Our chair's loose cushion is wider than the seat under it, so it needs a stiff base to hold up a guest's hips at the sides. The cover only opens 270 mm, so the base comes as two loose halves that butt on the centreline. Design one that serves both sides.

From the centreline, with y forward, the cushion's right half has corners at (110, 65), (164, 92), (202, 205) and (202, 421), with radii 35, 45, 300 and 45. Cloth takes 1 mm inside that, and I want at least 5 mm of foam round the base's edge. The seat's edge runs from x = 124 at y = 88 to 166 at y = 232. The cushion is 35 mm thick at its sides, so leave most of that for foam.

Someone perching puts 500 N beyond the seat, over a 150 mm length. It may get damp. 100,000 halves a year.

I offset the cushion's outline inward by 6.5 mm: 1 for cloth, 5 for the foam rim and 0.5 of play in the foam's pocket. The half is then about 196 mm wide and goes through the 270 mm opening.

The cushion stands out over the seat by up to about 42 mm near y = 170, so the perching load acts at a lever of some 20 mm. A 4 mm board has a modulus of 150 x 4² / 6 = 400 mm³ over the loaded length, giving 500 x 20 / 400 = 25 MPa. Exterior birch plywood stands about 60 along its face grain, so the grain runs across the chair. At 3 mm the stress would be 44 MPa, too close for damp wood. Four millimetres still leaves most of the thickness for foam.

Both faces are flat and alike, with no holes or steps, so the left half is the right one turned over. One routing program cuts both from sheet.

The model, in FreeCAD:

```python
"""Cushion board. The board is in two butted halves, so that each passes through the zip; the left one is the right one turned over."""

from math import cos, radians, sin, tan

import FreeCAD as App
import Part
from FreeCAD import Vector

FOOT, KNEE, TOP = Vector(177, 0, 4.6), Vector(133, 77, 500), Vector(172, 1, 918)
KNEE_R = 1000
CLOTH = 0.5
CUSHION_REAR, CUSHION_FRONT, CUSHION_X, CUSHION_WAIST = 65, 421, 202, 205
CORNER_ANGLE, CORNER_RUN = 27, 34  # the cut corner that lies against an upright
CUSHION_RADII = (35, 45, 300, 45)
BOARD_T, BOARD_RIM, BOARD_PLAY = 4, 5, 0.5  # a board carries its sides beyond the seat, within a rim of foam
STRAP_Z = 468
STRAP_T = 1.2
STRAP_R = 15.7
Z = Vector(0, 0, 1)
LEG, BACK = KNEE - FOOT, TOP - KNEE
KNEE_ANGLE = LEG.getAngle(BACK)
LEG_RUN = LEG.Length - KNEE_R * tan(KNEE_ANGLE / 2)
KNEE_RUN = KNEE_R * KNEE_ANGLE
LEG_WAY = Vector(LEG).normalize()
BEND_WAY = (BACK - LEG_WAY * BACK.dot(LEG_WAY)).normalize()


def station(run):
    """The point so far along an upright's axis, from its own foot."""
    bent = min(max(run - LEG_RUN, 0), KNEE_RUN)
    angle, straight = bent / KNEE_R, run - LEG_RUN - bent
    return (
        FOOT
        + BEND_WAY * (KNEE_R * (1 - cos(angle)) + straight * sin(angle))
        + LEG_WAY * (LEG_RUN + KNEE_R * sin(angle) + straight * cos(angle))
    )


def run_to(z):
    run = z
    for _ in range(5):
        run += z - station(run).z
    return run


def post(z):
    """The point of an upright's axis at that height."""
    return station(run_to(z))


CORNER_WAY = Vector(cos(radians(CORNER_ANGLE)), sin(radians(CORNER_ANGLE)), 0)
TOUCH = post(STRAP_Z) - Z * STRAP_Z + Z.cross(CORNER_WAY) * (STRAP_R + 1.5 * STRAP_T + CLOTH)
CORNERS = [TOUCH + CORNER_WAY * ((CUSHION_REAR - TOUCH.y) / CORNER_WAY.y), TOUCH + CORNER_WAY * CORNER_RUN,
           Vector(CUSHION_X, CUSHION_WAIST, 0), Vector(CUSHION_X, CUSHION_FRONT, 0)]
CUSHION_HALF = [(p.x, p.y, r) for p, r in zip(CORNERS, CUSHION_RADII)]

inset = 2 * CLOTH + BOARD_RIM + BOARD_PLAY

# The outline starts one inset past the middle, so that the butted edge ends up at x = 0
outline = [(-inset, CUSHION_REAR), *[(x, y) for x, y, _ in CUSHION_HALF], (-inset, CUSHION_FRONT)]
points = [Vector(x, y, -BOARD_T / 2) for x, y in outline]
face = Part.Face(Part.makePolygon(points + points[:1]))
result = face.makeOffset2D(-inset, join=2).extrude(Z * BOARD_T)
for x, y, r in CUSHION_HALF:
    upright_edges = [e for e in result.Edges if abs(e.tangentAt(e.FirstParameter).z) > 0.999]
    corner = min(upright_edges, key=lambda e: e.CenterOfMass.distanceToPoint(Vector(x, y, 0)))
    result = result.makeFillet(r - inset, [corner])

Part.show(result)
```
